In a robot's turning base, twelve motor leads pass down through a greased gear drive. This part keeps leads and grease apart. It stands still in the lid above while the drive's hollow shaft spins round it.

Depths count from the lid's top face:
- Lid: 46 mm H7 bore, 23 mm deep, open at both ends.
- Motor, standing on the lid: the edge of its flange is 25 mm from the bore's axis.
- Hollow shaft: 48 mm bore, up to 920 rpm.
- Upper lip seal, turning with the shaft: for 45 mm, at 38 to 42 mm.
- Lower lip seal, at 29 rpm: for 45 mm, at 157 to 165 mm. The wall that holds it ends at 168 mm.
- The leads pack into a 39 mm circle and twist at the lower end, where a rubber bell mouth is stretched on.
- It is lowered through both seals, unseen.
- 500 are needed a year.

The space is a ring between 39 mm of leads and a 48 mm spinning bore. A tube of 45 × 40 mm leaves 1.5 mm outside and a wall of 2.5 mm, which calls for steel.

The upper seal rubs at π × 0.045 × 920/60 = 2.2 m/s. I therefore take C45, which can be induction hardened, and grind the tracks under both seals.

The top is 46.07 mm across over 23 mm, a press fit in the lid, with a 49 mm collar that stops it at the right depth and clears the motor's flange by 0.5 mm. Below the fit the tube steps down to 45 mm, so the ground tracks pass the lid's bore freely.

It is 180 mm long below the collar, 12 mm past the lower wall, which leaves an end for the bell mouth. The last 5 mm taper to 41.6 mm, so the tube opens the seal lips without cutting them. The upper mouth is chamfered for the leads.

CAD program (build123d, mm):

```python
"""Waist cable tube."""

from typing import NamedTuple
from build123d import *

PRESS = 0.07  # on the diameter of each pressed tube


class Turned(NamedTuple):
    """A round piece about z: its outside and its inside as (diameter, z), both from the lower end up."""
    outside: list
    inside: list = []

    def half_section(self):
        inside = self.inside or [(0, self.outside[0][1]), (0, self.outside[-1][1])]
        return Face(Wire.make_polygon([(d / 2, 0, z) for d, z in self.outside + inside[::-1]]))


def steps(*lands, start=0.0, lead=0.5, bore=False):
    """A stepped outline from (diameter, end) for each land, with a lead-in chamfer at both ends."""
    points, z, lead_d = [], start, 2 * lead * (1 if bore else -1)
    for d, end in lands:
        points += [(d, z), (d, end)]
        z = end
    (d0, z0), (d1, z1) = points[0], points[-1]
    return [(d0 + lead_d, z0), (d0, z0 + lead), *points[1:-1], (d1, z1 - lead), (d1 + lead_d, z1)] if lead else points


LID_THICKNESS = 20
SPIGOT = 3
WAIST_TUBE_D, WAIST_TUBE_BORE, WAIST_TUBE_LENGTH = 46, 40, 180
SEAL_LEAD = (3.4, 5)  # off the diameter, and length: the 19 degree cone over which a tube enters its lip seals, DIN 3760


def cable_tube(seat, bore, length, pressed, collar):
    outside = steps((seat - 1, -pressed), (seat + PRESS, 0), (collar, 3), start=-length)
    return Turned([(seat - 1 - SEAL_LEAD[0], -length), (seat - 1, SEAL_LEAD[1] - length), *outside[2:]], [(bore, -length), *steps((bore, 3), lead=1, bore=True)[2:]])


WAIST_TUBE = cable_tube(WAIST_TUBE_D, WAIST_TUBE_BORE, WAIST_TUBE_LENGTH, LID_THICKNESS + SPIGOT, 49)

with BuildPart() as tube:
    revolve(WAIST_TUBE.half_section())

result = tube.part
```
